The rotor of a servo motor carries two rows of ten magnets, one behind the other, each row 32 mm long. To cancel cogging, the rows must stand 3° apart, though both sit on the same straight key. Design the lamination for both rows; we punch 384,000 a year and want one die.

From the shaft axis: the shaft is Ø22.07 and the sheets are glued to it. The key is 6 mm wide, centred at 90°, and its top is at radius 13.5.

The magnets have flat feet 13.4 mm wide, are 3 mm thick in the middle and are glued on. A 0.2 mm band goes round them, and all of it turns in a bore of Ø53 with a 0.5 mm gap. The flux in the sheets is steady. The torque peaks at 22.5 Nm, at up to 4,500 rpm.

Steady flux causes little loss, so 0.5 mm sheet of M400-50A will do, and thicker sheets mean fewer to punch. One progressive die makes them.

The gap fixes the size: 26.5 − 0.5 − 0.2 − 3 = 22.8 mm from axis to flat, so the ten flats are 45.6 mm across. Ridges 0.6 mm high between them leave 13.5 mm for each magnet and set its place while the glue cures.

The keyway lies 1.5° off the middle of a pole. Turn the second pack over, and its poles lie 1.5° to the other side: 3° between the rows, from a single shape.

The bore of Ø22.12 leaves 0.05 mm for glue. The keyway is 6.05 mm wide and ends 0.3 mm above the key, so the key bears on its flanks only. Five holes of Ø5.5 lie under the middles of alternate poles, where the steel carries little flux.

The model, in OpenSCAD:

```openscad
// Rotor sheet. The keyway lies half the stagger off a pole, so the second pack, turned over, stands 3 degrees from the first.

$fn = 96;

POLES = 10;
STAGGER = 3;
CORE_SHEET_T = 0.5;  // over its varnish
CORE_AF = 45.6;
CORE_HOLES = [5, 34, 5.5];  // count, pitch circle, diameter
MAGNET_W = 13.4;
LOCATOR_H = 0.6;
CORE_SEAT_D = 22;
DISC_PRESS = 0.07;  // the shaft is this much over 22 mm, for a disc shrunk on it at each end of the sheets
CORE_GLUE_PLAY = 0.05;
CORE_BORE = CORE_SEAT_D + DISC_PRESS + CORE_GLUE_PLAY;
KEY = [6, 6, 63];  // DIN 6885 A
KEYWAY_DEPTH = 2.8;

function polar(r, degrees) = [r * cos(degrees), r * sin(degrees)];
function turned(p, degrees) = polar(p.x, degrees) + polar(p.y, degrees + 90);

POLE_ANGLES = [for (k = [0 : POLES - 1]) 90 + STAGGER / 2 + 360 * k / POLES];
POLE = [
    [CORE_AF / 2 + LOCATOR_H, -MAGNET_W / 2 - 0.05],
    [CORE_AF / 2, -MAGNET_W / 2 - 0.05],
    [CORE_AF / 2, MAGNET_W / 2 + 0.05],
    [CORE_AF / 2 + LOCATOR_H, MAGNET_W / 2 + 0.05]
];
CORE_OUTLINE = [for (a = POLE_ANGLES) for (p = POLE) turned(p, a)];
CORE_HOLE_AT = [for (k = [1 : 2 : POLES - 1]) polar(CORE_HOLES[1] / 2, POLE_ANGLES[k])];
KEYWAY = [KEY[0] + 0.05, CORE_SEAT_D / 2 + KEYWAY_DEPTH];

module keyway(r = 0.25) {
    translate([-KEYWAY.x / 2, 0])
        offset(r = r)
            translate([r, r])
                square([KEYWAY.x - 2 * r, KEYWAY.y - 2 * r]);
}

module sheet() {
    linear_extrude(height = CORE_SHEET_T)
        difference() {
            polygon(CORE_OUTLINE);
            circle(d = CORE_BORE);
            keyway();
            for (p = CORE_HOLE_AT)
                translate(p)
                    circle(d = CORE_HOLES[2]);
        }
}

sheet();
```
